Cardan joints connect the legs of a motion platform to its base and top. One design of yoke serves both halves of every joint: 24 a platform, 3,600 a year.

Measure from the yoke's mounting face. The pin axis is 30 mm above it.
- Cross: 46 mm over its four needle cups. Each cup is 16 mm in diameter and 9 mm long, and is kept in by a 16 × 1 bore circlip.
- Mate: a 62 mm round face with a spigot 29.95 mm wide and 2.5 mm high, and four M5 threads on a 52 mm circle at 45° to the pin.
- The opposite yoke is the same piece turned by 90°. The two must clear each other at 42° of bend in any direction.

Working thrust is 3.9 kN along the leg at any bend. The drives can give 13.8 kN for 3 s. Expect dust and rough handling.

At 3,600 a year a forging die pays, and the ears grow out of the flange in one piece. I forge C45 with the ears up, with 5° of draft, then mill, ream and paint.

The ears begin 16 mm from the centre and are spot-faced at 25.3, so most of each cup sits inside one. The bore is 15.97 mm for a light press, with 3.5 mm of steel round it. The groove's outer flank stands at 24 mm, one clip thickness beyond the cup.

A 27 mm hole in the flange gives the other yoke's ears room as they dip. Spot faces open to the rim seat the M5 heads on 5 mm of flange.

The weak spot is thrust along the pin, which ends on the groove's 21 mm² shoulder. At 3.9 kN and 42° that is 2.6 kN, or 123 MPa. The full 13.8 kN at that bend would give 430 MPa, leaving out the press fit. The drives must therefore limit their peak when the joint is well bent.

The model, in FreeCAD:

```python
"""Yoke."""

import math
import FreeCAD as App
import Part
from FreeCAD import Vector

EDGE = 0.5
CLEAR = {4: 4.5, 5: 5.5, 6: 6.6, 12: 13.5}
FLANGE_D, FLANGE_PCD, FLANGE_SCREW = 62, 52, 5
SPIGOT_D = 30
RECESS_H = 2.7
YOKE_H, YOKE_SEAT, YOKE_FLANGE, YOKE_SPOT = 30, 5, 5.5, 9.6  # face to pin, under the screw heads, as forged, spot faces
YOKE_BORE = 27  # room for the other yoke's ears at full bend, and for the scatter of their forging
EAR_R, EAR_IN, EAR_OUT, EAR_TIP, EAR_ROOT = 11.5, 16, 27, 24.5, 2.5
EAR_ROUND_IN, EAR_ROUND_OUT = 3, 1.5
EAR_SPOT_D, EAR_SPOT_X, EAR_LEAD = 19, 25.3, 0.4  # spot face and chamfer, on which a cup starts square
FORGE_DRAFT = 5
CUP_D = 16
CUP_PRESS = 0.03
CROSS_SPAN = 46
CLIP_GROOVE_D = 16.8
CLIP_GROOVE_W = 1.1
CLIP_T = 1
X = Vector(1, 0, 0)
Y = Vector(0, 1, 0)
Z = Vector(0, 0, 1)


def ring(d, count, first=0):
    """Points on a circle."""
    return [(d / 2 * math.cos(math.radians(a)), d / 2 * math.sin(math.radians(a))) for a in (first + 360 / count * k for k in range(count))]


FLANGE_HOLES = ring(FLANGE_PCD, 4, 45)


def chamfered(points):
    """A turned outline (radius, height), with a chamfer at each corner that has a third number."""
    out = []
    for k, (r, z, *size) in enumerate(points):
        if not size:
            out.append((r, z))
        for other in (points[k - 1], points[(k + 1) % len(points)]) if size else ():
            part = size[0] / math.hypot(other[0] - r, other[1] - z)
            out.append((r + (other[0] - r) * part, z + (other[1] - z) * part))
    return out


def polygon(points):
    return Part.Face(Part.makePolygon(points + points[:1]))


def yoke_ears():
    """The two ears as forged, with roots that reach into the flange."""
    lean, root = math.tan(math.radians(FORGE_DRAFT)), YOKE_FLANGE - 1
    rise, top = YOKE_H - root, YOKE_H + EAR_R
    flank_y = EAR_R * math.cos(math.radians(FORGE_DRAFT))
    flank_z = YOKE_H + EAR_R * math.sin(math.radians(FORGE_DRAFT))
    foot = flank_y + lean * (flank_z - root)

    # turned outside: a drafted side, then an arc tangent to it
    low = Vector(0, EAR_OUT + lean * rise, root)
    high = Vector(0, EAR_OUT, YOKE_H)
    tip = Vector(0, EAR_TIP, top + 1)
    tangent = (high - low).normalize()
    span = (tip - high).Length
    chord = (tip - high).normalize()
    middle = high + (tangent + chord) * (span / (2 * (1 + tangent.dot(chord))))
    outline = Part.Wire([
        Part.LineSegment(low, high).toShape(),
        Part.Arc(high, middle, tip).toShape(),
        *Part.makePolygon([tip, Vector(0, 0, top + 1), Vector(0, 0, root), low]).Edges,
    ])
    ears = Part.Face(outline).revolve(Vector(0, 0, 0), Z, 360)

    # flanks and round top, seen along the pin
    left, right = Vector(-FLANGE_D, -flank_y, flank_z), Vector(-FLANGE_D, flank_y, flank_z)
    outline = Part.Wire([
        *Part.makePolygon([left, Vector(-FLANGE_D, -foot, root), Vector(-FLANGE_D, foot, root), right]).Edges,
        Part.Arc(right, Vector(-FLANGE_D, 0, top), left).toShape(),
    ])
    ears = ears.common(Part.Face(outline).extrude(X * (2 * FLANGE_D)))

    # gap between the ears
    gap = polygon([Vector(side * (EAR_IN + lean * (z - YOKE_H)), -FLANGE_D, z) for side, z in ((1, 0), (1, top + 1), (-1, top + 1), (-1, 0))])
    ears = ears.cut(gap.extrude(Y * (2 * FLANGE_D)))

    inner = [e for e in ears.Edges if e.CenterOfMass.z > root + 1 and all(abs(v.X) < EAR_IN + 2 for v in e.Vertexes)]
    ears = ears.makeFillet(EAR_ROUND_IN, inner)
    outer = [e for e in ears.Edges if all(abs(v.X) > EAR_IN + 2 * EAR_ROUND_IN for v in e.Vertexes) and min(e.BoundBox.YLength, e.BoundBox.ZLength) > 1]
    return ears.makeFillet(EAR_ROUND_OUT, outer)


def yoke_forging():
    """Flange and ears, before holes and seats."""
    forging = Part.makeCylinder(FLANGE_D / 2 + EAR_ROOT, YOKE_FLANGE).fuse(yoke_ears()).removeSplitter()
    roots = [e for e in forging.Edges if abs(e.CenterOfMass.z - YOKE_FLANGE) < 1e-3 and abs(e.CenterOfMass.x) > 1]
    forging = forging.makeFillet(EAR_ROOT, roots)
    return forging.common(Part.makeCylinder(FLANGE_D / 2, 2 * YOKE_H))  # the blends run out at the rim


EAR_BORE, GROOVE_X = CUP_D - CUP_PRESS, CROSS_SPAN / 2 + CLIP_T  # the circlips lie on the grooves' outer flanks, which are cut in one set-up
EAR_SEAT = [(0, 0), (EAR_BORE / 2, 0), (EAR_BORE / 2, GROOVE_X - CLIP_GROOVE_W), (CLIP_GROOVE_D / 2, GROOVE_X - CLIP_GROOVE_W), (CLIP_GROOVE_D / 2, GROOVE_X), (EAR_BORE / 2, GROOVE_X),
            (EAR_BORE / 2, EAR_SPOT_X, EAR_LEAD), (EAR_SPOT_D / 2, EAR_SPOT_X), (EAR_SPOT_D / 2, FLANGE_D / 2), (0, FLANGE_D / 2)]

yoke = yoke_forging()
yoke = yoke.cut(Part.makeCylinder(SPIGOT_D / 2, RECESS_H))
yoke = yoke.makeChamfer(EDGE, [e for e in yoke.Edges if abs(e.CenterOfMass.z) < 1e-3])

# spot faces, open to the rim
near, far, half = FLANGE_PCD / 2, FLANGE_PCD / 2 + YOKE_SPOT, YOKE_SPOT / 2
start, end = Vector(near, half, YOKE_SEAT), Vector(near, -half, YOKE_SEAT)
slot = Part.Wire([
    Part.Arc(start, Vector(near - half, 0, YOKE_SEAT), end).toShape(),
    *Part.makePolygon([end, Vector(far, -half, YOKE_SEAT), Vector(far, half, YOKE_SEAT), start]).Edges,
])
spot = Part.Face(slot).extrude(Z * YOKE_H)
for k in range(4):
    yoke = yoke.cut(spot.rotated(Vector(0, 0, 0), Z, 45 + 90 * k))

for x, y in FLANGE_HOLES:
    yoke = yoke.cut(Part.makeCylinder(CLEAR[FLANGE_SCREW] / 2, YOKE_H, Vector(x, y, 0)))
yoke = yoke.cut(Part.makeCylinder(YOKE_BORE / 2, YOKE_FLANGE + EAR_ROOT))
for side in (-1, 1):
    seat = polygon([Vector(side * x, 0, YOKE_H + r) for r, x in chamfered(EAR_SEAT)])
    yoke = yoke.cut(seat.revolve(Vector(0, 0, YOKE_H), X, 360))

result = yoke.removeSplitter()
Part.show(result)
```
